At the tail of a floor robot a small support roller, 11 mm across and 20 long, runs on a 3 × 30 mm steel pin; this part holds pin and roller in the robot's underside. Datum is the pin's axis, 5.5 mm above the floor. The shell offers a pocket with its mouth 8 mm and its roof 17 mm above the floor, 44 mm wide, from 10.2 ahead of the axis to 7.8 behind, with a 23 mm wide bay running on to 17.2 ahead. The roof is 2.4 mm thick and has one 3.2 mm hole, 10.7 ahead, reached from above. A person leaning on the robot puts up to 100 N on the roller. Driving forward, the tail must also get up on sills 15 mm high, with the shell's underside already sliding on the sill's edge. 200,000 a year.

A roller whose axis is 5.5 mm up can't climb a sill's edge by itself. So the part does two jobs: it holds the pin, and it carries a ramp ahead of the roller. The ramp falls at 30 degrees from 8.5 to 2.5 mm above the floor and lifts the tail as the edge slides along it.

It is an ABS box, open at the top, with 1.4 mm walls that reach the pocket's roof, so the 100 N goes into the shell as compression and not through the screw. One 2.9 mm screw from above holds it, in a boss above the ramp.

The pin lies in two beds, entered from below through slots 2.54 mm wide. It clicks past them, and the load then pushes it deeper. Each bed bears on about 4.5 mm, so the pressure is 50/(3 × 4.5) = 3.7 MPa. The ramp is hollow on both sides of the boss to avoid thick sections. Left solid, the core between the hollows would be 7 mm wide and up to 7 mm high. Beside 1.4 mm walls that is too thick: it would sink and slow every shot. So the ramp has a groove from below along its middle, 3 mm wide, open toward the roller and with its roof 7.2 mm above the floor. This leaves a 2 mm rib on each side and 1.8 mm under the screw's hole.

CAD program (build123d, mm):

```python
"""Rear cage. z = 0 is the floor, and the robot drives toward -y; the pin's axis lies at y = 142.2, z = 5.5."""

import math
from build123d import *

ADD = Mode.ADD
CUT = Mode.SUBTRACT
DRAFT = 0.6  # degrees
SCREW, SMALL_SCREW = 2.9, 2.2  # ISO 7049 pan-head screws for plastics
PILOT = {SCREW: 2.3, SMALL_SCREW: 1.7}
BOSS = {SCREW: 6.2, SMALL_SCREW: 4.8}
PIN_D, PIN_L = 3, 30  # ISO 2338
REAR_ROLLER_Y, REAR_ROLLER_D, REAR_ROLLER_W = 142.2, 11, 20
CAGE_X, CAGE_Y, CAGE_TAB_X, CAGE_TAB_Y = 22, (132, 150), 11.5, 125
CAGE_FACE_Z, CAGE_ROOF_Z, CAGE_SCREW_Y = 8.5, 17, 131.5
CAGE_SKID_Z, CAGE_SKID_ANGLE = 2.5, 30  # its tab is a ramp that lifts the roller on to a sill


def disc(d, at=(0, 0)):
    return Face(Wire.make_circle(d / 2, Plane((at[0], at[1], 0), x_dir=(0, 1, 0), z_dir=(0, 0, 1))))


def outline(points, r=0):
    """A polygon whose corners (x, y) have the radius r, and (x, y, radius) their own."""
    if sum(a[0] * b[1] - a[1] * b[0] for a, b in zip(points, [*points[1:], points[0]])) < 0:
        points = points[::-1]
    face = Face(Wire.make_polygon([(p[0], p[1], 0) for p in points]))
    for p in points:
        if radius := p[2] if len(p) > 2 else r:
            face = face.fillet_2d(radius, [face.vertices().sort_by_distance((p[0], p[1], 0))[0]])
    return face


def rect(xs, ys, r=0):
    return outline([(xs[0], ys[0]), (xs[1], ys[0]), (xs[1], ys[1]), (xs[0], ys[1])], r)


def span(middle, size):
    return middle - size / 2, middle + size / 2


def handed(points, side):
    return [(side * p[0], *p[1:]) for p in points]


def prism(face, z0, z1, draft=DRAFT, on=Plane.XY):
    """The face, set at z0 and drawn to z1; it narrows on the way by the draft."""
    way = Vector(0, 0, z1 - z0)
    solid = Solid.extrude(face.moved(Location((0, 0, z0))), way)
    if draft:
        walls = [f for f in solid.faces() if abs(f.normal_at().Z) < 0.5]
        solid = solid.draft(walls, Plane((0, 0, z0), z_dir=way), draft)
    return solid.moved(on.location)


def pad(faces, z0, z1, mode=ADD, draft=DRAFT, on=Plane.XY):
    """A drafted extrusion of one face or several: a pad, or with CUT a pocket whose mouth is at z0."""
    add([prism(f, z0, z1, draft, on) for f in (faces if isinstance(faces, list) else [faces])], mode=mode)


def rod(d, z0, z1, mode=ADD, at=((0, 0),), on=Plane.XY):
    """Plain cylinders: pins, or with CUT holes."""
    pad([disc(d, p) for p in at], z0, z1, mode, 0, on)


def turned(profile, mode=ADD, at=((0, 0),), on=Plane.XY):
    """A profile of (r, z) revolved about upright axes."""
    solid = Solid.revolve(outline(profile).moved(Plane.YZ.location), 360, Axis.Z)
    add([solid.moved(on.location * Location((p[0], p[1], 0))) for p in at], mode=mode)


def bosses(places, foot, top, screw=SCREW, mode=ADD):
    pad([disc(BOSS[screw], p) for p in places], top, foot, mode, -DRAFT)


def pilots(places, top, floor, screw=SCREW, mode=CUT):
    """Cored holes for tapping screws, each with a lead-in."""
    r, way = PILOT[screw] / 2, math.copysign(0.4, floor - top)
    taper = abs(floor - top) * math.tan(math.radians(DRAFT))
    turned([(0, top), (r + 0.3, top), (r + 0.05, top + way), (r + 0.05 - taper, floor), (0, floor)], mode, places)


ALONG_X = Plane.YZ  # sketches of (y, z), drawn along +x


def cage_outline(by=0.0):
    half = [(CAGE_TAB_X + by, CAGE_TAB_Y - by, 1.5 + max(by, 0)), (CAGE_TAB_X + by, CAGE_Y[0] - by), (CAGE_X + by, CAGE_Y[0] - by, 4 + by),
            (CAGE_X + by, CAGE_Y[1] + by, 4 + by)]
    return outline(half + handed(half, -1)[::-1])


def pin_seats(y, z, mode=CUT):
    """A bed for a 3 mm pin, open below by a slot that is narrower than the pin."""
    rod(PIN_D, *span(0, PIN_L + 0.3), mode, [(y, z)], ALONG_X)
    pad(outline([(y - 1.27, z), (y - 1.27, z - 1), (y - 2.2, z - 5), (y + 2.2, z - 5), (y + 1.27, z - 1), (y + 1.27, z)]),
        *span(0, PIN_L + 0.3), mode, 0, ALONG_X)


axle, face, front = REAR_ROLLER_D / 2, CAGE_FACE_Z, CAGE_TAB_Y + 0.6

def skid(w):
    slope = math.tan(math.radians(CAGE_SKID_ANGLE))
    ramp = [(front, face + w * 1.15), (front + (face - CAGE_SKID_Z) / slope, CAGE_SKID_Z + w * 1.15), (REAR_ROLLER_Y, CAGE_SKID_Z + w * 1.15),
            (REAR_ROLLER_Y, CAGE_ROOF_Z), (front, CAGE_ROOF_Z)]
    plan = rect(span(0, 2 * (CAGE_TAB_X - 0.6 - w)), (front + w, REAR_ROLLER_Y - axle - w), 1)
    return prism(plan, face + 1.1 * w, 0, 2) & prism(outline(ramp), -CAGE_X, CAGE_X, 0, ALONG_X)

with BuildPart() as cage:
    pad(cage_outline(-0.4), face, CAGE_ROOF_Z)
    pad(cage_outline(-1.8), CAGE_ROOF_Z, face + 1.8, CUT)
    pad(rect(span(0, 36), (CAGE_Y[0] + 1, REAR_ROLLER_Y - 1), 3), face, face - 2, draft=3)
    add(skid(0))
    with BuildPart(mode=CUT):  # the ramp is hollow on both sides of the screw
        add(skid(1.8))
        pad(rect(span(0, BOSS[SCREW] + 0.6), (front, REAR_ROLLER_Y)), CAGE_ROOF_Z, 0, CUT, -DRAFT)
    pad(rect(span(0, 3), (front, REAR_ROLLER_Y)), 0, face - 1.3, CUT)  # a groove from below thins the core between the hollows
    bosses([(0, CAGE_SCREW_Y)], face + 1, CAGE_ROOF_Z)
    pad(rect(span(0, PIN_L + 3.6), span(REAR_ROLLER_Y, 6.4), 1), face, axle - 2.2, draft=2)
    pad(rect(span(0, REAR_ROLLER_W + 0.8), span(REAR_ROLLER_Y, REAR_ROLLER_D + 0.8)), face + 1.8, 0, CUT, -DRAFT)
    pin_seats(REAR_ROLLER_Y, axle)
    pilots([(0, CAGE_SCREW_Y)], CAGE_ROOF_Z, face + 0.5)

result = cage.part
```
